Between a vertical lift and a pneumatic gripper sits an adapter plate, whose datum is the centre of the lift's foot, seen from above. The foot is 48 mm in x and 144 mm in y, with M6 threads at x ±14, y ±62 mm; the gripper's body below is 60 × 54 mm, centred at x −15.1, y −2.8 mm and turned 15° anticlockwise, with M5 threads on a 40 × 36 mm rectangle, and a 14 mm pin with an M6 thread hangs at x −49, y 58 mm. The gripper weighs about 1.2 kg with its fingers, the lift can push it down with 482 N if a finger, up to 70 mm from the datum, meets an obstacle, and four plates are needed a year.

The plate turns one screw pattern into another that is offset and rotated 15°. I mill it from 15 mm aluminium and anodise it black.

Two of the gripper's four screws lie under the lift's foot, so the M5 heads are sunk in the top face, and the gripper goes on first. The plate is then screwed to the foot from below. Those four M6 heads are sunk in the underside, beside the gripper, where a key reaches them.

The outline is 89 × 144 mm. It follows the foot's length and runs out to x −61 mm to back the gripper's whole top and carry the pin. One corner that carries nothing is cut off at a slant. An obstacle under a finger gives 482 N × 70 mm = 34 N m, which is 34,000 / (144 × 15² / 6) = 6 MPa in the plate.

CAD program (CadQuery, mm):

```python
"""Gripper plate."""

import cadquery as cq

BOTH = (-1, 1)
CLEAR = {4: 4.5, 5: 5.5, 6: 6.6, 8: 9, 10: 11, 16: 17.5}
COUNTERBORE = {4: (8, 4.5), 5: (10, 5.5), 6: (11, 6.5), 8: (15, 8.5), 10: (18, 10.5)}


def corners(x, y, x0=0, y0=0):
    return [(x0 + a * x, y0 + b * y) for a in BOTH for b in BOTH]


NEST_R = 320
UNLOADER_ANGLE, UNLOAD_STATION = 45, 240
GUIDE_Y = -80
BLOCK_T = 50
CARRIER_X = -333
CARRIER_T = 14
LIFT_X = CARRIER_X + CARRIER_T + BLOCK_T / 2
LIFT_W = 144
GRIPPER_PLATE_T = 15
GRIPPER_PLATE_SCREWS, PLATE_PIN_AT = corners(14, 62), (-49, 58)
GRIPPER_AT = (
    cq.Location((-LIFT_X, -GUIDE_Y, 0))
    * cq.Location((0, 0, 0), (0, 0, 1), UNLOAD_STATION - UNLOADER_ANGLE)
    * cq.Location((NEST_R, 0, 0))
)
GRIPPER_SCREWS = corners(20, 18)


def flat(frame, points):
    """Where points of a frame lie in plan."""
    return [(frame * cq.Location((x, y, 0))).toTuple()[0][:2] for x, y in points]


half = LIFT_W / 2
carrier = (
    cq.Workplane("XY")
    .polyline([(28, -half), (28, half), (-61, half), (-61, -20), (-28, -half)])
    .close()
    .extrude(GRIPPER_PLATE_T)
    .edges(cq.selectors.NearestToPointSelector((-61, -20, GRIPPER_PLATE_T / 2)))
    .fillet(10)
    .edges("|Z and (<Y or >Y)")
    .fillet(2)
)
carrier = (
    carrier.faces("<Z")
    .workplane(origin=(0, 0, 0))
    .pushPoints(GRIPPER_PLATE_SCREWS)
    .cboreHole(CLEAR[6], *COUNTERBORE[6])
)
carrier = (
    carrier.faces(">Z")
    .workplane(origin=(0, 0, 0))
    .pushPoints(flat(GRIPPER_AT, GRIPPER_SCREWS))
    .cboreHole(CLEAR[5], *COUNTERBORE[5])
)
carrier = (
    carrier.faces(">Z")
    .workplane(origin=(0, 0, 0))
    .pushPoints([PLATE_PIN_AT])
    .cboreHole(CLEAR[6], *COUNTERBORE[6])
)

result = carrier
```
